Two small motors pass through openings in the wall of a robot's forearm, and dust must not get past them into the belt's room. The openings are 44 × 42 mm, side by side, with centres 47.7 mm apart. One holds a motor's flange, 40 mm square; the other holds the second motor's end cap, 39 mm square with 11 mm cut off its corners. Each motor is shifted by up to 2 mm along the forearm to tighten its belt, and the closure must follow. The first motor's mounting plate lies 2 mm above the wall and covers part of the closure. There is no pressure and no load, only dust and some oil. Each of 400 robots has two such walls, which makes 800 a year; one of the two has only the flange's opening and is solid beside it.

A closure that follows a sliding motor has to be soft, so this is a sheet of self-adhesive foam, 3 mm thick. The mounting plate presses it to 2 mm. A steel-rule die cuts outline and openings in one stroke.

Both openings are cut to the size of what passes through: a 40 mm square for the flange, and a 39 mm octagon for the cap. The foam touches the metal all round, but only until a motor is shifted. It is glued to the wall and not to the motor, so a shift of 2 mm opens a slit of up to 2 mm behind the motor, and dust would get in there. So the foam alone doesn't follow. Shorter openings wouldn't cure that: the flange has only 2 mm of room at each end of the wall's opening and touches the wall at the end of its shift, so foam folded in there would stop it short. Instead, once a belt is tight, a bead of elastic sealant closes the slit, from the mounting plate's edge or the cap to the foam. The bead is 4 mm wide, so that it spans a slit of 2 mm and still holds to 2 mm of foam. At the cap it also runs along the two cut corners, where the slit goes on. It is laid in the robot, so the model shows only the foam. Whenever a belt is tightened again, the old bead has to be cut away and a new one laid. One piece closes both gaps, with an 8 mm web between the openings. The same piece serves the wall with a single opening, where its second hole lies over solid metal.

The outline is about 95 × 47 mm. It overlaps the wall by 3.5 mm along the lower edge but only by 1.5 mm on the other sides. At the two upper corners only 0.5 mm is left, as the outline is rounded by 7 mm there and the wall's openings by 3 mm. That is a narrow strip for glue, so the wall has to be wiped clean before the foam goes on, and the foam has to be laid so that it covers both corners.

The model, in OpenSCAD:

```openscad
// Motor gasket. Foam on the forearm's wall, round one motor's flange and the other's cap, to keep dust out of the belt's room. Once a belt is tight, a bead of sealant closes the slit behind its motor. The origin is on the axis of the flange's motor, at the wall.

$fn = 96;

FOREARM_LENGTH = 680;  // J3 to J5, along J4
SCREW_HEAD = 5.5;  // M3, ISO 4762

SERVO_FRAME = 40;
SERVO_CIRCLE = 46;

TIP_Y = -FOREARM_LENGTH;
WRIST_MOTOR_Z = 35;
J5_CENTRES = 335;  // belt 775-5M
J6_CENTRES = 382.5;  // belt 870-5M
J5_MOTOR_Y = TIP_Y + sqrt(pow(J5_CENTRES, 2) - pow(WRIST_MOTOR_Z, 2));
J6_MOTOR_Y = TIP_Y + sqrt(pow(J6_CENTRES, 2) - pow(WRIST_MOTOR_Z, 2));
GASKET = 3;  // the plate presses it to 2
GASKET_HALF = SERVO_FRAME / 2;
GASKET_OTHER = J5_MOTOR_Y - J6_MOTOR_Y;

module rounded(r) {
    offset(r = r) offset(delta = -r) children();
}

module box(u0, u1, v0, v1, r) {
    rounded(r) translate([u0, v0]) square([u1 - u0, v1 - v0]);
}

module octagon(u0, u1, v0, v1, cut, r) {
    rounded(r) polygon([
        [u0 + cut, v0], [u1 - cut, v0],
        [u1, v0 + cut], [u1, v1 - cut],
        [u1 - cut, v1], [u0 + cut, v1],
        [u0, v1 - cut], [u0, v0 + cut]
    ]);
}

module cap() {
    half = SERVO_FRAME / 2 - 0.5;
    corner = 2 * half - (SERVO_CIRCLE - SCREW_HEAD - 1) / sqrt(2);  // lets the screws pass
    octagon(-half, half, -half, half, corner, 2);
}

module gasket() {
    linear_extrude(GASKET)
        difference() {
            box(GASKET_OTHER - GASKET_HALF - 3.5, GASKET_HALF + 3.5,
                -GASKET_HALF - 4.5, GASKET_HALF + 2.5, 7);
            box(-GASKET_HALF, GASKET_HALF, -GASKET_HALF, GASKET_HALF, SERVO_FRAME / 12);
            translate([GASKET_OTHER, 0]) cap();
        }
}

gasket();
```
